Close a potted rectifier's metal cup and insulate its terminals. From the centre of the rim plane, the rim is 44.3 mm square outside and 41.3 inside, hollowed round (±22.5, 0) at 5.4 mm radius outside and 6.9 inside; a rib of 3.1 mm radius about (0, -22.5) must allow one way round. Four live posts, 7.9 mm in diameter, stand at (±13.75, ±13.75) and end 6.4 mm up, where washers are clamped. Post to cup needs 5.5 mm through air and 6.3 mm over surfaces. Soft gel lies 5.9 mm down, over conductors 8 mm down (6.3 mm within 5.4 mm of a post in x and y); it swells by 0.6 ml and needs about 1.5 ml of air above it. Hard resin is poured on the gel after closing, up to 0.8 mm below the rim, and must hold the part. Volume is 30,000 a year.

Glass-filled, flame-retardant PBT is moulded with a straight pull, so its walls stand up or down with draft.

- **Collars:** a flat lid gives only about 4.0 + 1.5 = 5.5 mm of surface from bore to cup. Collars 3 mm high bring it to about 8 mm and end 1.9 mm below the posts' faces, so the washers never clamp plastic.
- **Bell:** an oval wall, 28 x 15 mm and 6.7 mm deep, dips 0.8 mm into the gel and keeps resin out. It holds 295 mm² x 5.9 mm = 1.7 ml of air.
- **Skirt:** 3.2 mm deep, so 2.4 mm of it is rooted in resin. It follows the cup's wall at 0.4 mm and is notched for the rib.
- **Port:** a 1.1 mm hole outside the bell admits the resin; air leaves through the 8.8 mm post bores.

The gate's stub sits in an edge notch, inside the outline.

The model, in CadQuery:

```python
"""Lid."""

from math import radians, tan
import cadquery as cq

BODY = 45  # across the base
CORNER_R = 8
RIM_Z = 17.6
WALL = 1.5  # at the rim
DRAFT = 1.2
CORE_DRAFT = 2.5
CAST_R = 0.8
CORE_R = 1.5  # where a flute meets the wall inside
EAR_D = 10
BOLT_PITCH = 45
KEY = 1.2  # a rib inside the front wall lets bridge and lid in only one way round
RIM_INSET = RIM_Z * tan(radians(DRAFT))
MOUTH_INSET = RIM_INSET + WALL
LID_T, LID_EDGE_R, LID_ROOT_R, LID_DRAFT = 1.5, 0.7, 0.4, 1
COLLAR_D, COLLAR_BORE, COLLAR_H = 10.4, 8.8, 3
NOTCH_W, NOTCH_DEPTH, NIB_D = 3.2, 0.8, 1.4
PORT_X, PORT_D = -9.5, 1.1
SKIRT_T, SKIRT_H, SKIRT_PLAY = 1.1, 3.2, 0.4
BELL_L, BELL_W, BELL_H = 28, 15, 6.7
LID_HALF = BODY / 2 - RIM_INSET
POST_PITCH = 27.5
POSTS = [(x * POST_PITCH / 2, y * POST_PITCH / 2) for x, y in ((1, 1), (-1, 1), (-1, -1), (1, -1))]


def outline(inset, blend=CORE_R, keyed=False):
    """The fluted square of the case, set in from the base's edge."""
    plan = (
        cq.Sketch()
        .rect(BODY - 2 * inset, BODY - 2 * inset)
        .vertices()
        .fillet(CORNER_R - inset)
        .reset()
        .parray(BOLT_PITCH / 2, 0, 360, 2)
        .circle(EAR_D / 2 + inset, mode="s")
        .reset()
    )
    if keyed:
        plan = plan.push([(0, -BODY / 2)]).circle(KEY + inset, mode="s").reset()
    return (
        plan.clean()
        .vertices()
        .filter(lambda corner: min(abs(corner.X), abs(corner.Y)) < EAR_D)
        .fillet(blend)
        .reset()
    )


def lid_bores():
    """The four post holes and the port for the epoxy."""
    posts = cq.Workplane().pushPoints(POSTS).circle(COLLAR_BORE / 2).extrude(LID_T + COLLAR_H, taper=LID_DRAFT)
    port = cq.Workplane().center(PORT_X, 0).circle(PORT_D / 2).extrude(LID_T)
    return posts.union(port)


# roots the lid in the epoxy
skirt = (
    cq.Workplane()
    .placeSketch(outline(MOUTH_INSET + SKIRT_PLAY, keyed=True))
    .extrude(-SKIRT_H, taper=CORE_DRAFT)
    .cut(
        cq.Workplane()
        .placeSketch(outline(MOUTH_INSET + SKIRT_PLAY + SKIRT_T, CAST_R, keyed=True))
        .extrude(-SKIRT_H, taper=-CORE_DRAFT)
    )
)

# dips in the gel and keeps the epoxy out, so that the gel has air to swell into
bell = (
    cq.Workplane()
    .slot2D(BELL_L, BELL_W, 90)
    .extrude(-BELL_H, taper=LID_DRAFT)
    .cut(
        cq.Workplane()
        .slot2D(BELL_L - 2 * SKIRT_T, BELL_W - 2 * SKIRT_T, 90)
        .extrude(-BELL_H, taper=-LID_DRAFT)
    )
)

collars = (
    cq.Workplane("XY", origin=(0, 0, LID_T))
    .pushPoints(POSTS)
    .circle(COLLAR_D / 2)
    .extrude(COLLAR_H, taper=LID_DRAFT)
)
lid = (
    cq.Workplane()
    .placeSketch(outline(RIM_INSET, CAST_R))
    .extrude(LID_T, taper=LID_DRAFT)
    .faces(">Z")
    .edges()
    .fillet(LID_EDGE_R)
    .union(collars)
    .union(skirt)
    .union(bell)
)

# the underside within the skirt, and the top around the collars
centre = cq.Vertex.makeVertex(0, 0, 0)
levels = lid.faces("|Z").vals()
under = sorted((f for f in levels if abs(f.Center().z) < 1e-3), key=lambda f: f.distance(centre))[:2]
top = next(f for f in levels if abs(f.Center().z - LID_T) < 1e-3)
roots = [e for f in under for e in f.Edges()] + [e for w in top.innerWires() for e in w.Edges()]
lid = lid.newObject(roots).fillet(LID_ROOT_R)

notch = cq.Workplane(origin=(0, -LID_HALF, 0)).box(NOTCH_W, 2 * NOTCH_DEPTH, LID_T, centered=(True, True, False))
# the nib in the notch is the gate's stub
nib = (
    cq.Workplane("XZ", origin=(0, -LID_HALF, 0))
    .moveTo(-NIB_D / 2, 0)
    .threePointArc((0, NIB_D / 2), (NIB_D / 2, 0))
    .close()
    .extrude(-NOTCH_DEPTH)
)
lid = lid.cut(notch).union(nib).cut(lid_bores())

result = lid
```
